Job: house a robot's only circuit board on the side of its turning column, sealed to IP65 and open to a fitter from the front.

Datum: the centre of the mounting face, x and y along it, z outward.
- Column: a flat seat with four M6 threads at x ±42, y ±72. The screws go in from inside the box, on sealing washers 11 mm across.
- Board: 100 × 130 × 1.6 mm, the long side along y, on M3 standoffs 7 mm high. Its four holes are 90 × 122 mm apart.
- Cables: six, 5.5 mm thick, all arriving from −x through M12×1.5 glands with a 15 mm hexagon. They need some 70 mm between wall and board to bend to their plugs.
- Lid: flat sheet, held by M5 screws, with a soft seal.

The column swings and stops all day, so nothing may work loose. We build 400 a year.

IP65 and threads in side wall, floor and rim point to one solid piece, so I mill the box from 6061 plate, 206 × 176 × 55 mm, with walls and floor of 8 mm. A folded sheet box would have seams to seal and too little depth for the gland threads.

The board's centre is shifted to x = 32, which leaves 77 mm between the gland wall and the board for the cables. The six M12 threads stand in a row at a pitch of 19 mm, so the 15 mm hexagons clear each other. At y ±72 the mounting screws and their washers pass just outside the board's edge.

The pocket's corners are cut off by 15 mm. The metal left there takes the M5 lid screws outside the seal, so their threads can't leak. Round the pocket's rim runs a step 4 mm wide and 2 mm deep for the seal; the lid closes metal to metal on the rest. The M3 threads for the standoffs are blind, so the floor stays tight.

The model, in CadQuery:

```python
"""Converter box."""

import math
import cadquery as cq


def corners(x, y):
    return [(x, y), (-x, y), (-x, -y), (x, -y)]


PITCH = {3: 0.5, 4: 0.7, 5: 0.8, 6: 1, 8: 1.25, 10: 1.5, 12: 1.75, 16: 2, 20: 2.5, 24: 3}
CLEARANCE = {3: 3.4, 4: 4.5, 5: 5.5, 6: 6.6, 8: 9, 10: 11, 12: 13.5, 16: 17.5, 20: 22, 24: 26}
RUN_OUT = 3                        # pitches drilled beyond a blind thread
BOX_SIZE = (206, 176, 55)
BOX_WALL = 8
BOX_CORNER = (15, 10)              # chamfer and radius of the pocket round each lid screw
REBATE = (4, 2)
BOX_SCREWS, LID_SCREWS = corners(42, 72), corners(95, 80)
BOARD_AT = (32, 0, 15)
BOARD_SCREWS = corners(45, 61)
BOARD_PLUGS, GLAND_Z = {"A3": -47.5, "A5": -28.5, "A6": -9.5, "A1": 9.5, "A2": 28.5, "data": 47.5}, 21


def tapped(body, face, points, d, depth):
    """Blind tapped holes, with the tap drill running out beyond the thread."""
    return (
        body.copyWorkplane(face)
        .pushPoints(points).hole(d, depth)
        .pushPoints(points).hole(tap_drill(d), depth + RUN_OUT * PITCH[d])
    )


def tap_drill(d):
    return round(d - PITCH[d] + 0.001, 1)


def box_pocket(z, depth, wider=0):
    """The inside of the converter's box, between the posts for the lid's screws."""
    return (
        cq.Workplane("XY", origin=(0, 0, z))
        .rect(BOX_SIZE[0] - 2 * BOX_WALL + 2 * wider, BOX_SIZE[1] - 2 * BOX_WALL + 2 * wider)
        .extrude(depth)
        .edges("|Z").chamfer(BOX_CORNER[0] + wider * (2 - math.sqrt(2)))
        .edges("|Z").fillet(BOX_CORNER[1] + wider)
    )


box = (
    cq.Workplane("XY")
    .box(*BOX_SIZE, centered=(True, True, False))
    .edges("|Z").fillet(8)
    .cut(box_pocket(BOX_WALL, BOX_SIZE[2]))
    .cut(box_pocket(BOX_SIZE[2] - REBATE[1], REBATE[1], REBATE[0]))
)

# column
box = (
    box.copyWorkplane(cq.Workplane("XY", origin=(0, 0, BOX_WALL)))
    .pushPoints(BOX_SCREWS).hole(CLEARANCE[6])
)

# board
box = tapped(box, cq.Workplane("XY", origin=(BOARD_AT[0], 0, BOX_WALL)), BOARD_SCREWS, 3, 4.5)

# lid
box = tapped(box, cq.Workplane("XY", origin=(0, 0, BOX_SIZE[2])), LID_SCREWS, 5, 12)

# glands
box = (
    box.copyWorkplane(cq.Workplane("ZY", origin=(-BOX_SIZE[0] / 2, 0, GLAND_Z)))
    .pushPoints([(0, y) for y in BOARD_PLUGS.values()]).hole(12, BOX_WALL)
)

result = box
```
